- Carries a small tantalum cup that steadies a hot crucible and holds its thermocouple. The cup should stay nearly as hot as the crucible.
- Heights count from the front of the tantalum head plate on which the stem stands.
- The cup's flat underside is at 28.5 mm.
- Foil heat shields between 7 and 11.6 mm have 15 mm holes for the stem.
- The thermocouple, 1.5 mm across, runs up the axis, through a 3.2 mm hole in the plate.
- Load: the crucible's charge weighs 10 N. At 40° of tilt at most 6.4 N pushes sideways, 42 mm up.
- With the cup near 1,400 °C, the plate is estimated at 800 °C. Outgassing reaches 1,600 °C.
- Ultra-high vacuum, 10⁻¹⁰ mbar, no trapped gas.
- One per cell, 60 a year.

Heat running down the stem would cool the cup and falsify the thermocouple, so the section must be small. A tube 14 mm across with a 0.25 mm wall has 10.8 mm² of metal. It conducts 0.06 W/mm K × 10.8 × 600 / 28.5 = 14 W. Twice the wall would conduct about twice as much.

Thin as it is, the tube is stiff enough because it is wide. The tilted crucible bends it to 6.4 × 42 / 37 mm³ = 7 MPa at the plate. The diameter also leaves 0.5 mm to the heat shields all round, and plenty of room for the thermocouple.

It is tantalum, like plate and cup, so both ends can be welded, like metal to like. Stock tube is sawn a little long, faced square to 28.5 mm on a plug that supports the thin wall, and deburred, so that both ends sit flat for welding. Then it is cleaned and vacuum-fired. The wall has no vent hole: gas inside leaves through the plate, round the thermocouple.

The part in CadQuery (millimetres):

```python
"""Cup stem."""

import cadquery as cq

PLATE_Z = 131.5
TOP_Z = 283.5
SHEET = 0.5
CRUCIBLE_L = 120
CUP_GAP = 3
STEM_D, STEM_WALL = 14, 0.25  # thin, so that the cup stays nearly as hot as the crucible
CRUCIBLE_Z = TOP_Z - CRUCIBLE_L
CUP_Z = CRUCIBLE_Z - CUP_GAP
STEM_L = CUP_Z - SHEET - PLATE_Z

inside = STEM_D - 2 * STEM_WALL

result = cq.Workplane("XY").circle(STEM_D / 2).circle(inside / 2).extrude(STEM_L)
```
